Pressed by one finger, anywhere along its length, this part releases the lid of a desk socket by pushing a slider at least 1.7 mm toward −y; it returns when the slider's spring, 4.3 to 6.3 N, pushes back. It works in an oval hole of 28.9 x 9.9 mm through a 2.5 mm flange, whose centre and top are the datum, above a pocket of 33.4 x 9.9 mm. The slider's ramp leans 35° from vertical in a 10.2 mm wide window, starting at y −1.5, z −7.4 mm and running down toward +y, where the window ends at y 4.5 mm, and below it a plate 1.5 mm thick with its top at z −12.6 has two slots, 6.4 mm along x and 6.1 mm along y, at x ±10.8; output is 30,000 a year.

The button is touched and seen, and has a wedge, two legs and a shoulder, so I cast it in zinc, tumble it and paint it.

The oval top, 28.5 x 9.5 mm, stands 0.8 mm proud so that a finger finds it. A shoulder 33 mm long and 1.5 mm thick stops it under the flange.

A wedge 7 mm wide lies against the slider's ramp at the same 35°. Its tip is 2.8 mm above the plate, so the stroke gives 2.8 x tan 35° = 1.96 mm. The tip stands in the middle and ends the stroke there, so a press near one end still drives the slider.

Two legs of 2.4 x 6 mm run in the plate's slots. They fit closely along y, where they take the wedge's thrust, and have 2 mm each way along x to rock.

The part in FreeCAD (millimetres):

```python
"""Button."""

from math import radians, tan

import FreeCAD as App
import Part
from FreeCAD import Vector

DRAFT = 1.5
FLANGE_T = 2.5
BUTTON_L, BUTTON_W, BUTTON_Y, BUTTON_PROUD = 28.5, 9.5, -39, 0.8
STROKE = 2.8
WEDGE_ANGLE = 35
SLOPE = tan(radians(WEDGE_ANGLE))
SHOULDER_L, SHOULDER_T = 33, 1.5
LEG_X = 10.8
LEG_T = 2.4
LEG_W = 6
CATCH_TOP = -7.4
CATCH_UNDER = -12.6
RAMP_Y = -40.5
WEDGE_W = 7
RETAINER_T = 1.5


def rounded_rect(x, z, length, width, radius):
    """Wire of a rectangle with round corners, centred on (x, 0, z)."""
    arcs = [
        Part.makeCircle(
            radius,
            Vector(x + sx * (length / 2 - radius), sy * (width / 2 - radius), z),
            Vector(0, 0, 1),
            start,
            start + 90,
        )
        for sx, sy, start in [(1, 1, 0), (-1, 1, 90), (-1, -1, 180), (1, -1, 270)]
    ]
    edges = []
    for arc, following in zip(arcs, arcs[1:] + arcs[:1]):
        line = Part.makeLine(
            arc.valueAt(arc.LastParameter), following.valueAt(following.FirstParameter)
        )
        edges += [arc, line]
    return Part.Wire(edges)


def drafted_block(x, top, length, width, radius, depth, draft):
    """Block with round corners that goes down from top and narrows by the draft."""
    inset = depth * tan(radians(draft))
    return Part.makeLoft(
        [
            rounded_rect(x, top, length, width, radius),
            rounded_rect(
                x, top - depth, length - 2 * inset, width - 2 * inset, radius - inset
            ),
        ],
        True,
        True,
    )


def prism(points, direction):
    """Closed polygon, extruded."""
    return Part.Face(Part.makePolygon(points + points[:1])).extrude(direction)


under, tip = -FLANGE_T - SHOULDER_T, CATCH_UNDER + STROKE
ramp_y = RAMP_Y - BUTTON_Y

outline = Part.Ellipse(Vector(0, 0, -FLANGE_T), BUTTON_L / 2, BUTTON_W / 2).toShape()
button = Part.Face(Part.Wire([outline])).extrude(Vector(0, 0, FLANGE_T + BUTTON_PROUD))
button = button.makeFillet(0.7, [e for e in button.Edges if e.BoundBox.ZMin > 0])

shoulder = drafted_block(
    0, -FLANGE_T, SHOULDER_L, BUTTON_W + 0.1, 1, SHOULDER_T, DRAFT
)

# legs run in the retainer, and take the wedge's thrust
legs = [
    drafted_block(x, under, LEG_T, LEG_W, 0.8, under - CATCH_UNDER + RETAINER_T, 1)
    for x in (-LEG_X, LEG_X)
]

# the wedge draws the catch; its tip ends the stroke on the retainer, wherever the finger presses
wedge = prism(
    [
        Vector(-WEDGE_W / 2, ramp_y + (CATCH_TOP - z) * SLOPE, z)
        for z in (under, tip)
    ]
    + [Vector(-WEDGE_W / 2, 1.8, tip), Vector(-WEDGE_W / 2, 2, under)],
    Vector(WEDGE_W, 0, 0),
)

# the wedge's flanks draw in towards the tip
tip_x = WEDGE_W / 2 - (under - tip) * tan(radians(DRAFT))
flanks = prism(
    [
        Vector(-WEDGE_W / 2, -BUTTON_W, under),
        Vector(WEDGE_W / 2, -BUTTON_W, under),
        Vector(tip_x, -BUTTON_W, tip),
        Vector(-tip_x, -BUTTON_W, tip),
    ],
    Vector(0, 2 * BUTTON_W, 0),
)

result = button.multiFuse([shoulder, *legs, wedge.common(flanks)]).removeSplitter()
Part.show(result)
```
